Two steel rollers in a film slitter are driven by toothed belts. Each needs a shaft end on its driven side; one design should serve both. Measure from the end face of the roller tube, outward.

- Roller tube: weldable steel, bored 80 mm for a depth of 40 mm.
- Bearing: bore 35 mm, inner ring from 136.5 to 179.4 mm, with its own grub screws.
- Pulleys: bore 35 mm, belt middles at 205 and 260 mm. The outer hub ends at 293 mm. Keys are 10 × 8 × 36 mm, 5 mm deep in the shaft.
- One of the rollers uses only the outer pulley.
- Torque: 32 N m steady, 96 N m peak. Belt pull at 205 mm: up to 2.1 kN; at 260 mm: up to 2.5 kN, if the whole peak torque passes through that pulley.
- The journal must run true with the roller's face.
- 80 a year.

Running true settles the process. The journal is roughed from bar, welded into its tube, and only then finished between centres together with the roller. S355 welds well and is strong enough.

A plug of 79.95 mm, 40 mm long, slides into the 80 mm bore and lines the journal up for welding. A 44 mm neck follows and ends at 136.2 mm, 0.3 mm short of the bearing ring. From there the shaft is 35 mm to its end at 295 mm, 2 mm past the outer hub.

The weld alone holds the sliding plug. A square outer edge, flush with the tube's end face, would leave no groove for it, so that edge has a chamfer of 5 mm at 45°, which the weld fills.

The peak belt pulls act about 51 and 106 mm from the bearing's middle. If both pull the same way, that is 2.1 kN × 51 mm + 2.5 kN × 106 mm = 372 N m, or 88 MPa in the full 35 mm section. S355 yields above 300 MPa, and the steady load is a third of the peak. The keyseats begin at 187 mm, outside the bearing.

Both seats are cut on every journal, in line, so that one part serves either roller.

CAD program (FreeCAD, mm):

```python
"""Drive journal."""

import FreeCAD as App
import Part
from FreeCAD import Vector

RUN = 0.05  # play of a running fit, off the shaft
KEYS = {18: (6, 6, 3.5, 2.8), 30: (8, 7, 4, 3.3), 35: (10, 8, 5, 3.3), 40: (12, 8, 5, 3.3)}  # DIN 6885 by shaft: width, height, depth in shaft and hub


def about(size, middle=0):
    return middle - size / 2, middle + size / 2


BAY = 765  # middle to the side plates' inner faces
PLATE_T = 60
OUT = BAY + PLATE_T
TUBE_SEAT = 80
ROLLER_FACE = 1380  # nip, draw, knife and lay-on rollers
JOURNAL_PLUG = 40
WELD_CHAMFER = 5  # on the plug's outer edge; the weld to the roller tube fills it
DRIVE_D = 35
DRIVE_END = 985
DRIVE_KEY = 36
BELT_X = (895, 950)
UNIT_I = 19  # height of the bearing's middle
UNIT_SHORT = 17.5  # inner ring from the middle to its short end
JOURNAL_NECK = (44, OUT + UNIT_I - UNIT_SHORT - 0.3 - ROLLER_FACE / 2)  # a driven roller's journal up to its unit: diameter and length


def turned(profile):
    """A closed profile of (diameter, z), revolved about z."""
    points = [Vector(d / 2, 0, z) for d, z in profile]
    section = Part.Face(Part.makePolygon(points + points[:1]))
    return section.revolve(Vector(0, 0, 0), Vector(0, 0, 1), 360)


def stepped(start, *steps, lead=1):
    """A shaft along z from start, by steps (diameter, up to z), with both ends chamfered."""
    profile, z = [], start
    for d, end in steps:
        profile, z = [*profile, (d, z), (d, end)], end
    first, last = steps[0][0], steps[-1][0]
    return turned([(0, start), (first - 2 * lead, start), (first, start + lead), *profile[1:-1], (last, z - lead), (last - 2 * lead, z), (0, z)])


def keyseat(d, middle, length):
    """The seat for a hub that points along x; keys lie on the hub's far side."""
    width, height, depth, _ = KEYS[d]
    x, r = depth - d / 2, width / 2
    low, high = about(length - width, middle)
    a, b = Vector(x, -r, low), Vector(x, -r, high)
    c, e = Vector(x, r, high), Vector(x, r, low)
    slot = Part.Wire([
        Part.LineSegment(a, b).toShape(),
        Part.Arc(b, Vector(x, 0, high + r), c).toShape(),
        Part.LineSegment(c, e).toShape(),
        Part.Arc(e, Vector(x, 0, low - r), a).toShape(),
    ])
    return Part.Face(slot).extrude(Vector(-height, 0, 0))


def journal(end, keys):
    half = ROLLER_FACE / 2
    plug = TUBE_SEAT - RUN
    stub = stepped(-JOURNAL_PLUG, (plug, 0), JOURNAL_NECK, (DRIVE_D, end - half))
    stub = stub.cut(turned([(plug + 2, -WELD_CHAMFER - 1), (plug + 2, 1), (plug - 2 * WELD_CHAMFER - 2, 1)]))  # groove for the weld
    for x in keys:
        stub = stub.cut(keyseat(DRIVE_D, x - half, DRIVE_KEY))
    return stub


result = journal(DRIVE_END, BELT_X)
Part.show(result)
```
